Two 7007C angular contact bearings sit back to back on a 35.002 mm shaft seat, and this part keeps their inner rings apart. A locknut clamps the stack. On the sides that face this part, the inner rings are 42 mm in diameter. A stationary spacer, 16 mm long with a 54 mm bore, does the same for the outer rings. The pair gets its 180 N preload only when both distances are equal. It turns at 18,000 rpm; 2,000 a year.

Length is what matters here: a few micrometres more or less than the outer spacer would change the preload. So this ring is 16 mm long and is ground together with its partner in one setting, both faces parallel. Hardened 100Cr6 takes a fine ground face and isn't dented by the locknut's clamping.

The bore is 35.03 mm. It slides over the seat with 0.028 mm of clearance, so the faces, not the bore, decide how it lies, and it stays close enough to centre for balance.

At 42 mm outside it is as large as the ring faces it meets and leaves 6 mm to the stationary spacer. The 3.5 mm wall gives a broad face against each ring. All edges have 0.3 mm chamfers, so no burr can get between the faces. It is turned before hardening.

The model, in build123d:

```python
"""Front inner spacer."""

from collections import namedtuple
from build123d import *

Turned = namedtuple("Turned", "outside bore grooves recesses", defaults=((), ()))
Bearing = namedtuple("Bearing", "d D width inner outer")
SLIDE = 0.03
EDGE = 0.3
FRONT = Bearing(d=35, D=62, width=14, inner=44, outer=53)  # 7007C
FRONT_SPACER_L = 16
FRONT_INNER = (42, FRONT.d + SLIDE, FRONT_SPACER_L)


def ring(d, bore, length, edge=0):
    return Turned([(d, 0, edge), (d, length, edge)], [(bore, 0, edge), (bore, length, edge)])


def half_section(shape):
    corners = shape.outside + shape.bore[::-1]
    with BuildSketch(Plane.XZ, mode=Mode.PRIVATE) as section:
        Polygon(*[(d / 2, z) for d, z, *_ in corners], align=None)
        for d, z, edge in [c for c in corners if any(c[2:])]:
            corner = section.vertices().sort_by_distance((d / 2, z, 0))[0]
            (chamfer if edge > 0 else fillet)(corner, abs(edge))
        for grooves, side in ((shape.grooves, Align.MIN), (shape.recesses, Align.MAX)):
            for d, z, width in grooves:
                with Locations((d / 2, z)):
                    Rectangle(d / 2, width, align=(side, Align.MIN), mode=Mode.SUBTRACT)
    return section.sketch


shape = ring(*FRONT_INNER, EDGE)

with BuildPart() as piece:
    revolve(half_section(shape), Axis.Z)

result = piece.part
```
